- One half of a hand-set friction hinge at the end of a tubular strut.
- Datum: the centre of the hinge bolt; z along the strut's tube.
- Fork, the other half: two ears with a 10.1 mm slot between them. They are rounded to 13 mm about the bolt, and the slot's floor is 13.5 mm from it.
- Bolt: M6, drawing the ears together with about 6 kN.
- Swing: 90° to each side of straight.
- Tube: 18 mm outside, bonded in, its end at z = 17. A spring pin, 3 × 24 mm, crosses it at z = 26, parallel to the bolt.
- Loads: 6.3 N·m about the bolt, which friction must hold, and up to 10 N·m twisting the tube or bending it sideways.
- Indoor use.
- The year's need is 160.

Friction on both cheeks has to hold 6.3 N·m. The round end has an 11 mm radius, so the faces rub at a mean radius of 7.8 mm. With a friction of 0.15 they hold 2 × 0.15 × 6,000 × 0.0078 = 14 N·m.

The tongue is 10 mm thick, 0.1 mm less than the slot, so the ears hardly bend before they grip. Its end clears the slot's floor by 2.5 mm. Its shoulder, 13.5 mm from the bolt, clears the fork's ears by 0.5 mm as they swing past.

The socket is 18.1 mm across and 15 mm deep. At 10 N·m of twist the glue sees 10,000 / 9 / 848 = 1.3 MPa, and the cross pin backs it up. The 26 mm collar is wide enough to hide the 24 mm pin.

Socket and neck are turned from 6061 bar; cheeks, round end and bolt hole are milled.

The model, in build123d:

```python
"""Hinge tongue."""

import math
from build123d import *

DOWN = (Align.CENTER, Align.CENTER, Align.MAX)
EDGE = 0.5  # lead-in chamfers and broken edges
SOCKET_D = 26
SOCKET_BORE = 18.1
SOCKET_PIN_D = 3
SOCKET_PIN_IN = 9
FORK_L = 38
TONGUE_L = 32
SOCKET_FLOOR = 17
SHOULDER = 13.5
TONGUE_END = 11
TONGUE_T = 10
TONGUE_NECK_D = 23
TONGUE_COLLAR = 11
HINGE_HOLE = 6.4


def broken(corners):
    """An outline from corners (r, z) or (r, z, chamfer)."""
    points = []
    for before, here, after in zip(corners[-1:] + corners, corners, corners[1:] + corners[:1]):
        for other in (before, after) if len(here) > 2 else ():
            share = here[2] / math.dist(here[:2], other[:2])
            points.append((here[0] + (other[0] - here[0]) * share, here[1] + (other[1] - here[1]) * share))
        if len(here) == 2:
            points.append(here)
    return points


def half_section(corners):
    """The face that a turned piece is revolved from."""
    return Face(Wire.make_polygon([(r, 0, z) for r, z in broken(corners)]))


def sunk(d, depth):
    """A plain or flat-bottomed hole, down from the places in use."""
    Cylinder(d / 2, depth, align=DOWN, mode=Mode.SUBTRACT)


def facing(x=0.0, y=0.0, z=0.0, way=(0, 0, 1)):
    """A place whose z axis points the given way."""
    return Plane((x, y, z), z_dir=way).location


def across(z, d):
    """Where a socket pin's hole enters a diameter."""
    return facing(d / 2, 0, z, (1, 0, 0))


HINGE_PIN = across(SOCKET_FLOOR + SOCKET_PIN_IN, SOCKET_D)
TONGUE_SECTION = [(0, -TONGUE_END), (TONGUE_NECK_D / 2, -TONGUE_END), (TONGUE_NECK_D / 2, TONGUE_L - TONGUE_COLLAR), (SOCKET_D / 2, TONGUE_L - TONGUE_COLLAR, 1), (SOCKET_D / 2, TONGUE_L, 1),
                  (SOCKET_BORE / 2, TONGUE_L, EDGE), (SOCKET_BORE / 2, SOCKET_FLOOR), (0, SOCKET_FLOOR)]


def round_end(r):
    """Seen along the bolt: a round end, widening to the socket at the shoulder."""
    with BuildSketch() as outline:
        Circle(r)
        Polygon((r, 0), (SOCKET_D / 2 + 0.5, SHOULDER), (SOCKET_D / 2 + 0.5, 2 * FORK_L), (-SOCKET_D / 2 - 0.5, 2 * FORK_L), (-SOCKET_D / 2 - 0.5, SHOULDER), (-r, 0), align=None)
    return outline.sketch


with BuildPart() as tongue:
    revolve(half_section(TONGUE_SECTION), Axis.Z)
    extrude(Plane.YZ * round_end(TONGUE_END), SOCKET_D, both=True, mode=Mode.INTERSECT)
    with Locations([(s * (TONGUE_T + SOCKET_D) / 2, 0, SHOULDER) for s in (-1, 1)]):
        Box(SOCKET_D, 2 * SOCKET_D, FORK_L, align=DOWN, mode=Mode.SUBTRACT)
    with Locations(facing(TONGUE_T / 2, 0, 0, (1, 0, 0))):
        sunk(HINGE_HOLE, TONGUE_T)
    with Locations(HINGE_PIN):
        sunk(SOCKET_PIN_D, SOCKET_D)

result = tongue.part
```
